This is the front half of a robot's forearm. It carries the bending wrist between two cheeks and houses two motors.

Datum: the wrist's bend axis; x toward the elbow, in mm.
- Wrist: 96 wide, sweeping a 110 radius.
- Bend axis seats: a reducer of 85 in the near cheek, a bearing 85 × 13 in the far one, closely in line.
- Reducer cap: six M5 on a 95 circle, outside the near cheek.
- Motors: 60 square, 100 long, lying crosswise at x = 190 (near side) and 290 (far side). Each hangs on a plate with four M5 on 86 × 72 and moves 5 for belt tension.
- Forearm tube: 114 across, ending at x = 375, with a 50 spigot, eight M6 on a 68 circle and a 6 mm locating pin on the same circle, toward the far side.
- A hollow cover, 34 deep, closes each side over its belt, on ten M4: x = 0 to 357 in four equal steps, ±51 high.
- Connector for the motors' leads: outside the near wall, on two M4 at x = 338, ±38.5 high; its cables pass through an opening in that wall.
- Cable clip: one M4 on top, at x = 282, 57 from the middle toward the near side.
- Width at most 150.
- Peak load, in an emergency stop: 3.5 kN at the bend axis, any direction.
- 1,500 a year; every gram loads the elbow.

Weight out here costs elbow torque, and the part is a hollow box with a deep slot. A cored sand casting in A356 gives both in one piece.

The slot is 100 mm wide, 2 mm clear of the wrist on each side, and ends in an arc at x = 122, 12 mm beyond the wrist's sweep. Each cheek is 16 mm thick. If one cheek takes the whole side load on a 160 mm lever, it bears 560 N m. At 13 mm, the width of the bearing, that acts on 116 × 13² / 6 mm³ and comes to 171 MPa, but sand-cast A356 is sure of only 165 MPa at yield, and that only when heat-treated to T6. The other 3 mm, on the outside, bring the stress down to 113 MPa; they add about 0.4 kg and make the fork 132 mm wide. What sits on the side faces moves out with them. The reducer and the bearing stay against the wrist, so the wrist's designer is asked for a reducer cap that reaches 3 mm further in, and for two pulley shafts 3 mm longer, with the trunnion round the far one, to keep the belts in line. The casting needs T6 and must still be tested.

Both cheeks are bored to 85 mm, so one boring bar can finish them in line.

Behind the slot, the motor room has 9 mm side walls and is 114 mm wide inside, enough for a 100 mm motor. Windows of 74 × 66 mm pass the motors and leave room to tension the belts. A 15 mm rear wall takes the tube's spigot and screws. The side faces carry 3 mm of stock and are milled flat for the covers.

The part in CadQuery (millimetres):

```python
"""Fork."""

import math
import cadquery as cq

DRAFT = 1.5  # on sand castings
LEAD = 0.5
N7 = 0.01
PITCH = {3: 0.5, 4: 0.7, 5: 0.8, 6: 1, 8: 1.25, 10: 1.5, 12: 1.75, 16: 2}
TAP_DRILL = {3: 2.5, 4: 3.3, 5: 4.2, 6: 5, 8: 6.8, 10: 8.5, 12: 10.2, 16: 14}
POINT = 140  # drill point
DOWEL = (6, 12)


def polar(radius, angle, centre=(0, 0)):
    return centre[0] + radius * math.cos(math.radians(angle)), centre[1] + radius * math.sin(math.radians(angle))


def spun(points):
    """The solid of a half section (r, z) about z."""
    return cq.Workplane("XZ").polyline(points).close().revolve(360, (0, 0, 0), (0, 1, 0)).val()


def seat(d, depth):
    """A bore with a lead-in chamfer."""
    r = d / 2
    return spun([(0, -depth), (r, -depth), (r, -LEAD), (r + LEAD, 0), (r + LEAD, 1), (0, 1)])


def drilled(d, depth):
    r = d / 2
    tip = r / math.tan(math.radians(POINT / 2))
    return spun([(0, -depth - tip), (r, -depth), (r, 0.5), (0, 0.5)])


def tapped(size, thread, through=False):
    """Threads are plain, at their major diameter."""
    mouth = size / 2
    if through:
        return spun([(0, -thread - 0.5), (mouth, -thread - 0.5), (mouth, 0.5), (0, 0.5)])
    r, end = TAP_DRILL[size] / 2, thread + 3 * PITCH[size]
    tip = r / math.tan(math.radians(POINT / 2))
    return spun([(0, -end - tip), (r, -end), (r, -thread), (mouth, -thread), (mouth, 0.5), (0, 0.5)])


def drill(body, plane, points, tool):
    """Cuts a tool at each point of a plane."""
    return body.copyWorkplane(cq.Workplane(plane)).pushPoints(points).cutEach(lambda loc: tool.moved(loc), True)


def outline(circles):
    """The tangent outline round circles (x, z, r) in the side view, anticlockwise; a negative r is a hollow."""
    normals = []
    for (u0, v0, r0), (u1, v1, r1) in zip(circles, circles[1:] + circles[:1]):
        normals.append(math.degrees(math.atan2(v1 - v0, u1 - u0) - math.acos((r0 - r1) / math.hypot(u1 - u0, v1 - v0))))
    u, v, r = circles[-1]
    profile = cq.Workplane("XZ").moveTo(*polar(r, normals[-1], (u, v)))
    for k, (u, v, r) in enumerate(circles):
        profile = profile.lineTo(*polar(r, normals[k - 1], (u, v)))
        profile = profile.tangentArcPoint(polar(r, normals[k], (u, v)), relative=False)
    return profile.close()


def side_body(circles, height, edge=0, draft=DRAFT):
    """A cast body: an outline drawn from the middle plane both ways, with draft and rounded edges."""
    half = outline(circles).extrude(height, taper=draft)
    if edge:
        half = half.faces("<Y").edges().fillet(edge)
    return half.mirror("XZ", union=True)


BEARINGS = {6912: (60, 85, 13)}
WAVE_D = 85
FORK_R, FORK_SPAN, FORK_Y, FORK_GAP, FORK_WALL = 59.5, 357, 66, 100, 9  # the cheeks are 16 thick, for the side load
FORK = [(0, 0, FORK_R), (FORK_SPAN, 0, FORK_R)]
CROTCH_X, FORK_REAR, FORK_INSIDE_R = 184, (360, 375), 46
FORK_SLOT = [(-90, -84, 12), (168, -84, 12), (CROTCH_X, 0, -62), (168, 84, 12), (-90, 84, 12)]
FORK_ROOM = [(CROTCH_X, 0, FORK_INSIDE_R), (FORK_REAR[0] - 10, 10 - FORK_INSIDE_R, 10), (FORK_REAR[0] - 10, FORK_INSIDE_R - 10, 10)]
MOTOR_X, WINDOW = {-1: 190, 1: 290}, (74, 66)  # motor 5 on the near side, motor 6 on the far side
WINDOWS = [(side, MOTOR_X[side] - WINDOW[0] / 2, MOTOR_X[side] + WINDOW[0] / 2) for side in (-1, 1)] + [(-1, 253, FORK_REAR[0] - 6)]
SIDE_SCREW_SPOTS = [(FORK_SPAN * k / 4, z) for k in range(5) for z in (-51, 51)]
PLATE_SLOTS = (86, 72)
INPUT_CAP_SPOTS = [polar(47.5, angle) for angle in (0, 45, 135, 180, 225, 315)]
WRIST_BLOCK_X = 338
WRIST_BLOCK_SPOTS = ((0, -38.5), (0, 38.5))
FOREARM_D = 114
FOREARM_PCD = 68
FOREARM_PILOT = 50
CLIP_X, CLIP_Y = 282, -57


def fork_side(side, x=0):
    return cq.Plane(origin=(x, side * FORK_Y, 0), xDir=(1, 0, 0), normal=(0, side, 0))


FORK_END = cq.Plane(origin=(FORK_REAR[1], 0, 0), xDir=(0, 1, 0), normal=(1, 0, 0))
CLIP_SEAT = cq.Plane(
    origin=(CLIP_X, CLIP_Y, FORK_R + CLIP_Y * math.tan(math.radians(DRAFT))),
    xDir=(1, 0, 0),
    normal=(0, -math.sin(math.radians(DRAFT)), math.cos(math.radians(DRAFT))),
)
ZERO = cq.Plane(origin=(0, 56, FORK_R - 1.4), xDir=(1, 0, 0), normal=(0, 0, 1))

fork = side_body(FORK, FORK_Y)

# The cored gap between the cheeks.
fork = fork.cut(side_body(FORK_SLOT, FORK_GAP / 2, 8))

# The cored motor room with its windows, and the mouth for the tube.
fork = fork.cut(side_body(FORK_ROOM, FORK_Y - FORK_WALL, 5, draft=0.01))
for side, x0, x1 in WINDOWS:
    window = cq.Workplane(origin=((x0 + x1) / 2, side * (FORK_Y - 6), 0)).box(x1 - x0, 24, WINDOW[1]).edges("|Y").fillet(5)
    fork = fork.cut(window)
fork = fork.cut(cq.Workplane(FORK_END).circle(FOREARM_D / 2 + 1).extrude(44))

# bearing seats and pilot
cheek = FORK_Y - FORK_GAP / 2
fork = drill(fork, fork_side(-1), [(0, 0)], seat(WAVE_D, cheek + 1))
fork = drill(fork, fork_side(1), [(0, 0)], seat(BEARINGS[6912][1] - N7, cheek + 1))
fork = drill(fork, FORK_END, [(0, 0)], seat(FOREARM_PILOT, FORK_REAR[1] - FORK_REAR[0] + 1))

# covers and motor plates
plate_spots = [(u * PLATE_SLOTS[0] / 2, v * PLATE_SLOTS[1] / 2) for u, v in ((1, 1), (-1, 1), (-1, -1), (1, -1))]
for side, x in MOTOR_X.items():
    fork = drill(fork, fork_side(side), SIDE_SCREW_SPOTS, tapped(4, 11))
    fork = drill(fork, fork_side(side, x), plate_spots, tapped(5, 11))

# input cap and wrist block
fork = drill(fork, fork_side(-1), INPUT_CAP_SPOTS, tapped(5, cheek, through=True))
fork = drill(fork, fork_side(-1, WRIST_BLOCK_X), WRIST_BLOCK_SPOTS, tapped(4, FORK_WALL, through=True))

# forearm tube and its dowel
tube_spots = [polar(FOREARM_PCD / 2, 22.5 + 45 * k) for k in range(8)]
fork = drill(fork, FORK_END, tube_spots, tapped(6, FORK_REAR[1] - FORK_REAR[0], through=True))
fork = drill(fork, FORK_END, [(FOREARM_PCD / 2, 0)], drilled(DOWEL[0], DOWEL[1] / 2 + 2))

# cable clip and zero mark
fork = drill(fork, CLIP_SEAT, [(0, 0)], tapped(4, 8))
fork = drill(fork, ZERO, [(0, 0)], drilled(3, 1.5))

result = fork
```
